An arm that swings a furnace's pull chamber aside turns on this upright shaft, which a ball screw raises by 900 mm. Heights count from the lower bracket's underside.

- Two brackets clamp it: bore 90, 140 high, middles at 70 and 1,635
- The lower bracket, a collar, a thrust bearing and the arm stand on the shaft's foot
- The arm's bushes: bore 90.3, from 285 to 415 and from 1,825 to 1,955; swing 75 degrees
- A fixed gear, bore 90, from 2,060 to 2,146, is held by two opposed M12 screws at 2,121
- The nut's housing screws on at the top by M90 x 2, 45 long, from 2,155
- The 50 mm ball screw dips 935 deep into the shaft
- Hoist rating 60 kN; the arm pushes 40 kN sideways at each bush, in opposite directions
- Indoor air, greased; 30 a year

Bending decides this shaft. With 40 kN at each bush, the moment peaks at the lower one: 39.4 × 0.28 = 11 kN m. A tube of 90/56 has a section modulus of 60,800 mm³, so it sees 181 MPa, and the hoist's 60 kN add 15. That calls for 42CrMo4, not mild steel.

The 56 bore gives the ball screw 3 mm all round, so the screw can dip into the shaft as that rises.

I turn it from hollow bar, 2,200 mm above its seat. The foot is a head of 104 x 20; under 60 kN its ring bears at 28 MPa. All else threads on from above over one diameter, so the outside is ground in one pass from end to end. Hard chrome gives the bronze bushes a surface that resists wear and rust.

M90 x 2 takes the last 45 mm, and an M12 cross hole holds the gear. The hole lies above the upper bush, out of the high bending.

CAD program (CadQuery, mm):

```python
"""Pull lift shaft."""

import cadquery as cq

LIFT_SHAFT = 90
LIFT_BORE = 56
BRACKET_H = 140
HUB_H = 130
NUT_HOUSING_H = 140
PULL_BRACKETS, PULL_HUBS, PULL_NUT_Z = (8535, 10100), (8750, 10290), 10760  # the brackets' middles, the hubs' undersides, the nut's seat
GEAR_Z = 105
GEAR_SCREW_Z = 61


def shaft_length(brackets, nut_z):
    return nut_z - NUT_HOUSING_H + 45 - brackets[0] + BRACKET_H / 2


brackets = PULL_BRACKETS
hubs = PULL_HUBS
nut_z = PULL_NUT_Z

foot = brackets[0] - BRACKET_H / 2

screw_hole = (
    cq.Workplane("XZ", origin=(0, 0, hubs[1] + HUB_H + GEAR_Z + GEAR_SCREW_Z - foot))
    .circle(12 / 2)
    .extrude(LIFT_SHAFT, both=True)
)

result = (
    cq.Workplane("XY")
    .circle(LIFT_SHAFT / 2)
    .extrude(shaft_length(brackets, nut_z))
    .union(cq.Workplane("XY").workplane(offset=-20).circle(104 / 2).extrude(20))
    .faces(">Z")
    .workplane()
    .hole(LIFT_BORE)
    .cut(screw_hole)
)
```
